A cleaning robot works while people talk nearby, and its suction fan whines. The fan stands in a folded steel hood, open at two opposite ends for the exhaust. The hood's three inner walls need a sound-absorbing lining.

- Datum: the fan's axis and its mounting plate.
- The two side walls are 56 mm from the axis, 106 mm high and 100 mm long. The end wall is 106 mm above the plate, 112 × 100 mm.
- The fan's body has a radius of 36 mm and ends 87 mm above the plate. Its foot has a radius of 50 mm, up to 6 mm high.
- Leave at least 10 mm all round the body for the exhaust.
- One piece should serve all three walls: 1,200 a year.

Exhaust space sets the thickness. There are 20 mm between fan and side wall and 19 mm at the end wall; 8 mm of foam leaves 12 and 11 mm.

One rectangle, 96 × 76 mm with 4 mm corner radii, fits all three places. Its 96 mm lie along the hood's 100 mm length, 2 mm short of each open end. On the side walls the 76 mm run from 20 to 96 mm above the plate. That clears the fan's wider foot below, and stays under the end wall's pad, whose face is at 98 mm.

The pads are bonded in. A single steel-rule die cuts every piece, and the workshop stocks one spare. How much noise they take away has to be measured.

The model, in CadQuery:

```python
"""Fan foam, drawn flat about its own middle, not from the fan's axis: z = 0 is the face bonded to the hood, and x runs along the hood's 100 mm length."""

import cadquery as cq

FAN_HOOD = (112, 106, 100)
LINING = 8
LINING_SIZE = (FAN_HOOD[2] - 4, 76)
PAD_R = 4

result = (
    cq.Workplane("XY")
    .rect(*LINING_SIZE)
    .extrude(LINING)
    .edges("|Z")
    .fillet(PAD_R)
)
```
